On a router's carriage, two of these hold the vertical guide rails, 180 mm apart, in front of a 20 mm aluminium plate; 200 a year. Each rail is 680 mm long and 23 mm wide, has M6 screws at 60 mm pitch, the first 10 mm from its end, and its foot must lie 80 mm in front of the plate. A nut housing 128 mm wide runs up and down midway between the two. The plate offers M8 screws from behind at 90, 160, 300, 430 and 550 mm above the rail's lower end. On top sits a plate that takes the lifting screw's thrust, up to 7.5 kN over both parts, with two M8 screws each. Measured forward from the aluminium plate, those screws are at 37 and 57 mm, the lifting screw's axis is at 62 mm and the top plate's rear edge at 27 mm. A brush hangs below on one M6, at 52 mm. The rails must stay parallel when the parts are taken off and put back.

The rail needs a stiff, straight seat 80 mm out from the plate, with good threads on four sides. A solid bar gives that. I saw it from bright C45 bar, 40 mm wide, and mill the back, the rail seat and the top end. Blackening protects it.

At 40 mm width its inner face is 70 mm from the middle, so the nut housing passes with 6 mm a side. A land 4 mm high runs along one edge of the seat. The rail is pushed against it, which makes it straight without measuring.

Screws alone wouldn't bring the part back to its place. Two 8 mm dowel holes, at 125 and 490 mm, are reamed through plate and bar together once the pair is set parallel.

The thrust comes to 3.75 kN for each bar, over two M8 threads 17 mm deep in steel. They don't share it evenly, as it acts 5 mm in front of the front screw. If the top plate tips on its rear edge, 30 mm behind that screw, the front screw alone takes 3.75 x 35 / 30 = 4.4 kN. An M8 of class 8.8 has a proof load of about 21 kN, so it holds.

The part in CadQuery (millimetres):

```python
"""Rail carrier."""

import cadquery as cq

GUIDE_25_W = 23
GUIDE_25_PITCH = 60
SEAT_LAND = 4
CARRIAGE_T = 20
CARRIAGE_Z0 = -200
CARRIER_W = 40
CARRIER_D = 80
Z_RAIL_L = 680
CARRIER_SCREWS, CARRIER_TOP_SCREWS = (-110, -40, 100, 230, 350), (37, 57)
CARRIER_DOWELS, PIN_DOWEL_D, DOWEL_HOLE = (-75, 290), 8, 14
REAR_BRUSH_X = 72


def row(length, pitch):
    """Evenly pitched places, centred on a length."""
    count = int(length / pitch + 0.5) if length % pitch == 0 else int(length // pitch) + 1
    return [(k - (count - 1) / 2) * pitch for k in range(count)]


def make_rail_carrier():
    """From the lower end of its back; the rail lies against its land."""
    back = cq.Workplane("YZ")
    front = cq.Workplane("YZ", origin=(CARRIER_D, 0, 0))
    bottom = cq.Workplane("XY")
    top = cq.Workplane("XY", origin=(0, 0, Z_RAIL_L))

    return (
        cq.Workplane("XY")
        .polyline([
            (0, -CARRIER_W / 2),
            (CARRIER_D + SEAT_LAND, -CARRIER_W / 2),
            (CARRIER_D + SEAT_LAND, -GUIDE_25_W / 2),
            (CARRIER_D, -GUIDE_25_W / 2),
            (CARRIER_D, CARRIER_W / 2),
            (0, CARRIER_W / 2),
        ])
        .close()
        .extrude(Z_RAIL_L)
        .copyWorkplane(back)
        .pushPoints([(0, z - CARRIAGE_Z0) for z in CARRIER_DOWELS])
        .circle(PIN_DOWEL_D / 2)
        .cutBlind(DOWEL_HOLE)
        .copyWorkplane(front)
        .pushPoints([(0, Z_RAIL_L / 2 + z) for z in row(Z_RAIL_L, GUIDE_25_PITCH)])
        .circle(6 / 2)
        .cutBlind(-14)
        .copyWorkplane(back)
        .pushPoints([(0, z - CARRIAGE_Z0) for z in CARRIER_SCREWS])
        .circle(8 / 2)
        .cutBlind(22)
        .copyWorkplane(top)
        .pushPoints([(x, 0) for x in CARRIER_TOP_SCREWS])
        .circle(8 / 2)
        .cutBlind(-17)
        .copyWorkplane(bottom)
        .pushPoints([(REAR_BRUSH_X - CARRIAGE_T, 0)])
        .circle(6 / 2)
        .cutBlind(12)
    )


result = make_rail_carrier()
```
